- Four of these hold the upper deck of a mobile robot's base above its chassis. The whole trunk with its arms stands on that deck.
- Chassis: 8 mm steel, top face at height 118. Deck: 10 mm aluminium, underside at height 205.
- Both plates have 9 mm holes for M8 screws on the posts' axes. The front and rear pairs are 212 mm apart.
- Worst load: the trunk's lowest joint tips the deck forward or back with 453 N m.
- The space between the plates is crowded with electronics and cables, and the side of the battery's tray stands 13.5 mm from the rear posts' axes: keep within 26 mm across.
- Indoors, under a cover. 400 a year.

The distance between the plates fixes the length at 87 mm, and all four must match or the deck twists when it is screwed down. Turning gives two square ends and a repeatable length, so the post is 6061 bar, faced and tapped.

The tipping moment puts 453 / 0.212 / 2 = 1.1 kN on each post. Over the 440 mm² left beside the thread that is only 2.4 MPa, so strength doesn't set the diameter. The seat does. At 25 mm the end has about 390 mm² of contact round the plate's hole. An M8 screw at 16 kN presses it with 41 MPa, which aluminium bears, and the broad foot keeps the post from rocking.

Each end has an M8 thread 20 mm deep, room for 15 to 17 mm of screw. Both ends are alike, so it can't be fitted upside down. A 0.5 mm chamfer keeps burrs off the seats.

CAD program (FreeCAD, mm):

```python
"""Deck post. z = 0 is its lower end, on the chassis at height 118."""

import FreeCAD as App
import Part
from FreeCAD import Vector

PITCH = {2: 0.4, 2.5: 0.45, 3: 0.5, 4: 0.7, 5: 0.8, 6: 1, 8: 1.25, 10: 1.5}
TAP_DRILL = {2: 1.6, 2.5: 2.05, 3: 2.5, 4: 3.3, 5: 4.2, 6: 5, 8: 6.8, 10: 8.5}
LEAD_IN = 0.5


def tapped(at, way, thread, depth):
    """A blind thread. Its core hole goes three pitches further."""
    hole = Part.makeCylinder(thread / 2, depth, at, way)
    core = Part.makeCylinder(TAP_DRILL[thread] / 2, depth + 3 * PITCH[thread], at, way)
    return hole.fuse(core)


DECK_Z = 205
CHASSIS_Z, CHASSIS_T = 110, 8
CHASSIS_TOP = CHASSIS_Z + CHASSIS_T
POST_D = 25

height = DECK_Z - CHASSIS_TOP

piece = Part.makeCylinder(POST_D / 2, height)
piece = piece.makeChamfer(LEAD_IN, [e for e in piece.Edges if isinstance(e.Curve, Part.Circle)])

holes = [
    tapped(Vector(0, 0, 0), Vector(0, 0, 1), 8, 20),
    tapped(Vector(0, 0, height), Vector(0, 0, -1), 8, 20),
]
for hole in holes:
    piece = piece.cut(hole)

result = piece.removeSplitter()
Part.show(result)
```
